A suspension spring stands between the edges of two steel or aluminium plates that don't lie in line with it. The same piece is wanted at both ends of the spring.

- Spring: 18 mm outside, 12 mm inside, ground ends, 29 mm long when fitted.
- Plates: 3 mm thick, with their edges 33 mm apart. The middle of one plate lies 4.1 mm to one side of the spring's axis, and the other 4.1 mm to the opposite side.
- Each edge has a notch 18.3 mm wide for the seat.
- Force: 326 N at rest and 580 N at full travel. One plate tilts by 6.5° as the spring closes.
- The seats are put in loose, and the spring's force then holds them.
- Dust and damp; 800 pieces a year.

The spring can't stand on a 3 mm edge, least of all one that lies beside its axis. The seat turns that edge into a round face.

It is an 18 mm disc of 6061, the spring's own size, so it drops into the 18.3 mm notch and can shift only about 0.5 mm either way along the plate. A slot 3.1 mm wide and 4 mm deep straddles the edge. It is cut 4.1 mm off centre; turned end for end, the same piece then suits both plates. The 2 mm left above the slot uses up the difference between the 33 mm gap and the 29 mm spring.

At 580 N the offset makes 2.4 N m, which the sides of the slot must hold. So far off centre the slot is about 16 mm long, and the pressure on the edge is 580 / (3 × 16) = 12 MPa, low for this alloy. A spigot 11.6 mm across and 3 mm high centres the spring.

The body is turned from bar, and only the slot is milled.

The part in FreeCAD (millimetres):

```python
"""Front spring seat."""

import FreeCAD as App
import Part
from FreeCAD import Vector

END_PLAY = 0.1
LEAD_IN = 0.4
PLATE = 3  # thickness of the two plates
FORK_BUSH_LIP = 1
FORK_STEP = PLATE + FORK_BUSH_LIP + END_PLAY  # 4.1, from the spring's axis to the middle of each plate
SPRING_D = 18
SEAT_FLANGE, SEAT_SKIRT, SEAT_SPIGOT, SEAT_SPIGOT_D, SEAT_SLOT = 2, 4, 3, 11.6, PLATE + 0.1
SEAT_OFFSETS = {"Rear": FORK_STEP / 2, "Front": FORK_STEP}  # slot from the spring's axis
Z = Vector(0, 0, 1)


def half_section(points):
    """The half section of a round piece, from (radius, z) points."""
    corners = [Vector(r, 0, z) for r, z in points]
    return Part.Face(Part.makePolygon(corners + corners[:1]))


def stepped(*steps):
    """The outline of a shaft from z = 0 up, from (diameter, length) steps, with a lead-in at both ends."""
    points, z = [], 0
    for diameter, length in steps:
        points += [(diameter / 2, z), (diameter / 2, z + length)]
        z += length
    first, last = points[0][0], points[-1][0]
    return [(first - LEAD_IN, 0), (first, LEAD_IN), *points[1:-1], (last, z - LEAD_IN), (last - LEAD_IN, z)]


def shaft(outline):
    """A turned shaft."""
    length = outline[-1][1]
    return half_section([(0, 0), *outline, (0, length)]).revolve(Vector(0, 0, 0), Z, 360)


SEAT = [(SPRING_D / 2, 0), *stepped((SPRING_D, SEAT_SKIRT + SEAT_FLANGE), (SEAT_SPIGOT_D, SEAT_SPIGOT))[2:]]
offset_y = SEAT_OFFSETS["Front"]

seat = shaft(SEAT)
slot = Part.makeBox(SPRING_D, SEAT_SLOT, SEAT_SKIRT, Vector(-SPRING_D / 2, offset_y - SEAT_SLOT / 2, 0))

result = seat.cut(slot).removeSplitter()
Part.show(result)
```
